The leg joints of our motion platform are M6 rod ends between two printed plastic ears. The ball is 12.7 mm in diameter, 9 mm wide over its flat faces and bored 6 mm. Its housing is 6.75 mm wide. The ears stand 16 mm apart with 6.2 mm holes, and an M6 bolt clamps everything at 1 N m.

Something must fill the space on each side of the ball. The catch is tilt: on the bare ball the housing can lean only 13° before its race runs off the edge of the sphere. We need 22° in every direction with the race still fully borne, under a leg force of 260 N. The plastic must not be crushed by the bolt.

Each joint takes two, which makes 480 a year.

Past 13° the race needs more sphere than the ball has, so the spacer supplies it. Its inner end is turned to the ball's own 6.35 mm radius about the ball's centre and runs down to a 7.4 mm neck. The tilt becomes acos(7.4/12.7) − asin(6.75/12.7) = 22°.

With a 6.1 mm bore for the bolt, the neck's wall is 0.65 mm, so this has to be metal. Stainless 303 cuts freely and doesn't rust. Sphere, neck and bore are turned in one chucking so that they share an axis; the face on the ball is then cut to length.

At 1 N m the bolt can pull about 830 N. On a 7.4 mm end that would press the plastic with 65 MPa, so the outer end widens to a 10 mm rim and the pressure drops to 17 MPa. A length of 3.4 mm makes 15.8 mm with the ball, which slides into the 16 mm gap.

CAD program (build123d, mm):

```python
"""Ball spacer."""

import math
from build123d import *

BALL_D, BALL_W = 12.7, 9
SPACER_D, SPACER_BORE, SPACER_L = 7.4, 6.1, 3.4
SPACER_LAND, SPACER_RIM_D, SPACER_RIM_T = 0.15, 10, 1
SPACER_CENTRE = SPACER_L + BALL_W / 2  # the ball's centre, above the spacer's rim


def on_ball(z):
    """The radius and height of the ball's sphere, carried on into the spacer."""
    return math.sqrt(BALL_D**2 / 4 - (SPACER_CENTRE - z) ** 2), z


def spacer_profile():
    """From the rim, which is wide on the printed ear, through the neck and up the sphere to the face on the ball."""
    flare, neck = (SPACER_RIM_D - SPACER_D) / 2, SPACER_CENTRE - math.sqrt(BALL_D**2 - SPACER_D**2) / 2
    head = on_ball(SPACER_L - SPACER_LAND)
    return [(SPACER_RIM_D / 2, 0), (SPACER_RIM_D / 2, SPACER_RIM_T), (SPACER_D / 2, SPACER_RIM_T + flare), on_ball(neck), head, (head[0], SPACER_L)]


*shank, head, face = spacer_profile()
with BuildPart() as spacer:
    with BuildSketch(Plane.XZ):
        with BuildLine():
            Polyline(head, face, (0, SPACER_L), (0, 0), *shank)
            ThreePointArc(shank[-1], on_ball((shank[-1][1] + head[1]) / 2), head)
        make_face()
    revolve(axis=Axis.Z)
    Hole(SPACER_BORE / 2)

result = spacer.part
```
